Each leg of a walking tin toy is a channel that is open toward the other leg. This part closes it; 100,000 a year, one design for both legs.

Origin: leg centre on top of the foot, x toward the outside of the toy, z up. The channel is 0.22 mm sheet. Its open edges are at x -3.53, its outer faces at y ±11.75, its height 40.5 mm. Each edge has two tabs, 3 mm wide, at z 6 and 33, pointing to -x; they fold over your part. The foot's top, 0.22 mm thick, lies under z 0; the body's floor, 0.5 mm thick, lies on z 40.5. Hold the leg to both.

A steel bar works inside, between x -1.9 and -1.1, and sweeps to y ±5.1 at the foot. Leave it free.

The leg may carry the whole toy, 1 N, and 80 N mm fore and aft while the key is wound. The outside is printed.

What the channel lacks is a fourth wall that keeps its thin sides from spreading. I make it a flat strip of 23.5 × 40.5 mm in 0.22 mm tinplate, DC01 underneath, from a progressive die.

Laps bent from both long edges reach 3.4 mm over the outside of the channel. They run from z 0.5 to 4 and from 8 to 31, and so leave out the places where the channel's tabs come through. Those get notches 3.3 mm wide, open to the edge, so the cover goes straight on from the side.

Two tabs at each end, 3 mm wide, hold the leg to foot and floor. Folded over, they reach into the plane of the moving bar, so they sit near the corners, at y ±9: their inner edges are at 7.5 mm, 2.4 mm clear of its sweep. At that spacing 80 N mm is 80/18 = 4.4 N at a pair of tabs, even if one leg takes it all.

CAD program (build123d, mm):

```python
"""Leg cover."""

from functools import cache
from math import pi
from build123d import *

TIN = 0.22  # a stock gauge
TAB_W, TAB_L, TAB_R = 2, 2.5, 0.6
SLOT_PLAY = 0.15  # at each end of a tab
FOOT_H = 7
LEG_W = 7.5
LEG_D = 23.5
LEG_TAB_Z, LEG_TAB_W = (6, 33), 3
COVER_LAPS, COVER_LAP_W = ((0.5, 4), (8, 31)), 3.5  # each lap from, to
END_TAB_Y = 9  # a tab at each corner of both ends
FLOOR_Z = 48
FLOOR_T = 0.5  # it is the bottom plate of the motor too
LEG_H = FLOOR_Z - FLOOR_T - FOOT_H


def bent(points, radius, t=TIN):
    """The section of a strip that is bent along its middle line; radius is the inner one."""
    radii = [r + t / 2 for r in radius] if isinstance(radius, list) else radius + t / 2
    with BuildSketch() as strip:
        with BuildLine():
            FilletPolyline(points, radius=radii)
        trace(line_width=t)
    return strip.sketch


def site(at, out, fold):
    """Where a tab leaves an edge: x runs out along the tab, z the way it is folded."""
    return Plane(at, x_dir=out, z_dir=fold).location


@cache
def tab(folded, grip=TIN, t=TIN, width=TAB_W, length=TAB_L):
    """A tab that passes through grip of metal and is folded flat behind it."""
    root = -t
    corner = grip + t / 2
    tail = length - corner + t * (2 - pi / 2)
    with BuildPart() as lug:
        with BuildSketch(Plane.XZ):
            if folded:
                add(bent([(root, 0), (corner, 0), (corner, tail)], t / 2, t))
            else:
                with Locations((root, 0)):
                    Rectangle(length - root, t, align=(Align.MIN, Align.CENTER))
        extrude(amount=width / 2, both=True)
        along, through = (Axis.Z, Axis.X) if folded else (Axis.X, Axis.Z)
        fillet(lug.edges().filter_by(through).group_by(along)[-1], TAB_R)
    return lug.part


@cache
def slot(grip=TIN, t=TIN, width=TAB_W, notch=False, behind=0):
    """The slot for such a tab; it may run on behind the tab, and as a notch it is open to the edge there."""
    back = behind or (4 * t if notch else t)
    with BuildPart() as cutter:
        with Locations((-t, 0, -back)):
            Box(grip + 3 * t, width + 2 * SLOT_PLAY, back + t, align=(Align.MIN, Align.CENTER, Align.MIN))
    return cutter.part


SIDES = (1, -1)
UP, DOWN = (0, 0, 1), (0, 0, -1)
CHANNEL_EDGE = -LEG_W / 2 + TIN
LEG_WALL = (LEG_D - TIN) / 2
COVER_ENDS = {way: [site((CHANNEL_EDGE - TIN / 2, s * END_TAB_Y, z), way, (1, 0, 0)) for s in SIDES] for z, way in ((0, DOWN), (LEG_H, UP))}
CHANNEL_SIDES = [site((CHANNEL_EDGE, s * LEG_WALL, z), (-1, 0, 0), (0, -s, 0)) for s in SIDES for z in LEG_TAB_Z]
END_GRIPS = {DOWN: TIN, UP: FLOOR_T}
folded = True

middle, flange = CHANNEL_EDGE - TIN / 2, LEG_D / 2 + TIN
with BuildPart() as cover:
    with BuildSketch():
        with Locations((middle, 0)):
            Rectangle(TIN, LEG_D)
    extrude(amount=LEG_H)
    for low, high in COVER_LAPS:
        with BuildSketch(Plane.XY.offset(low)):
            add(bent([(middle + COVER_LAP_W, -flange), (middle, -flange), (middle, flange), (middle + COVER_LAP_W, flange)], TIN / 2))
        extrude(amount=high - low)
    with Locations(CHANNEL_SIDES):
        add(slot(width=LEG_TAB_W, notch=True), mode=Mode.SUBTRACT)
    for way, grip in END_GRIPS.items():
        with Locations(COVER_ENDS[way]):
            add(tab(folded, grip, width=LEG_TAB_W))

result = cover.part
```
